Design the pinion that drives a servo's output wheel, 20,000 a year. Heights are from its lower end.

- Output wheel: stainless steel, 39 teeth, module 0.4, 20 degrees, shift -0.3, at 10.4 mm, teeth from -0.1 to 2.7 mm. The ratio is 3.
- The torque comes from a steel wheel 1.6 mm thick with a 4.2 mm bore, which sits on this pinion, clear of the output wheel, from 3.1 mm up.
- It turns on a fixed 2 mm pin by way of a bronze bush, 3 mm outside and 4 mm long.
- A plastic gear ends at -0.1 mm and a boss starts at 4.9 mm; both act as thrust faces.
- Stall torque 0.155 N m, many reversals, greased, about 600 rpm.

At stall the teeth carry up to 155 / 2.6 = 60 N, friction included, on a 2.7 mm face, with a contact stress near 1,100 MPa and constant reversals. That calls for a hard surface over a tough core, so I use 16MnCr5, hobbed and then case-hardened.

The ratio gives 13 teeth, shifted by +0.3 to avoid undercut. They are 3.1 mm long, and their upper ends form the shoulder for the wheel. Above them a knurled seat of 4.22 mm grips the wheel's 4.2 mm bore. It stands 0.1 mm through the wheel, so that this small ring, and not the wheel's face, rubs on the boss. The total of 4.8 mm leaves 0.1 mm of play at each end.

The 3 mm bore is ground after hardening, because it sets how true the teeth run. It leaves 0.7 mm of steel under the tooth roots and 0.6 mm at the seat.

The part in CadQuery (millimetres):

```python
"""Third pinion."""

import math
import cadquery as cq

STAGES = [(0.3, 12, 51, 0.4, 0.02), (0.3, 14, 50, 0.25, 0.02), (0.4, 15, 33, 0.35, 0.01), (0.4, 13, 39, 0.3, 0.01)]
PRESSURE_ANGLE = 20
BUSH_D = 3
EDGE = 0.15
WHEEL_BORE_D, WHEEL_PRESS = 4.2, 0.02  # the wheels are pressed on the knurled seats of steel pinions
THIRD_WHEEL_H = 1.6
THIRD_PINION_H = 3.1
SEAT_PROUD = 0.1  # each pinion's seat stands through its wheel as a thrust face


def polar(radius, angle):
    return radius * math.cos(math.radians(angle)), radius * math.sin(math.radians(angle))


def pinion(stage):
    module, teeth, _, shift, backlash = STAGES[stage]
    return module, teeth, shift, backlash


def tip_d(module, teeth, shift, *_):
    return module * (teeth + 2 + 2 * shift)


def involute(module, teeth, shift, backlash):
    """A spur gear's outline, with a tooth on +x."""
    pressure, pitch_r = math.radians(PRESSURE_ANGLE), module * teeth / 2
    base_r, tip_r = pitch_r * math.cos(pressure), tip_d(module, teeth, shift) / 2
    root_r = tip_r - 2.25 * module
    foot_r = max(base_r, root_r)
    thickness = module * (math.pi / 2 + 2 * shift * math.tan(pressure)) - backlash

    def half(r):
        roll = math.acos(min(base_r / r, 1))
        return math.degrees(thickness / (2 * pitch_r) + math.tan(pressure) - pressure - math.tan(roll) + roll)

    step, mid_r = 360 / teeth, foot_r + 0.4 * (tip_r - foot_r)
    half_root = half(foot_r)
    outline = cq.Workplane("XY").moveTo(*polar(root_r, -half_root))
    for at in (k * step for k in range(teeth)):
        if foot_r > root_r:
            outline = outline.lineTo(*polar(foot_r, at - half_root))
        outline = (
            outline
            .threePointArc(polar(mid_r, at - half(mid_r)), polar(tip_r, at - half(tip_r)))
            .threePointArc(polar(tip_r, at), polar(tip_r, at + half(tip_r)))
            .threePointArc(polar(mid_r, at + half(mid_r)), polar(foot_r, at + half_root))
        )
        if foot_r > root_r:
            outline = outline.lineTo(*polar(root_r, at + half_root))
        outline = outline.threePointArc(polar(root_r, at + step / 2), polar(root_r, at + step - half_root))
    return outline.close()


teeth = pinion(3)
face = THIRD_PINION_H
wheel_h = THIRD_WHEEL_H

top = face + wheel_h + SEAT_PROUD
seat = cq.Workplane("XY").circle((WHEEL_BORE_D + WHEEL_PRESS) / 2).extrude(top)
gear = (
    involute(*teeth)
    .extrude(face)
    .union(seat)
    .cut(cq.Workplane("XY").circle(BUSH_D / 2).extrude(top))
    .faces(">Z")
    .edges()
    .chamfer(EDGE)
)

result = gear
```
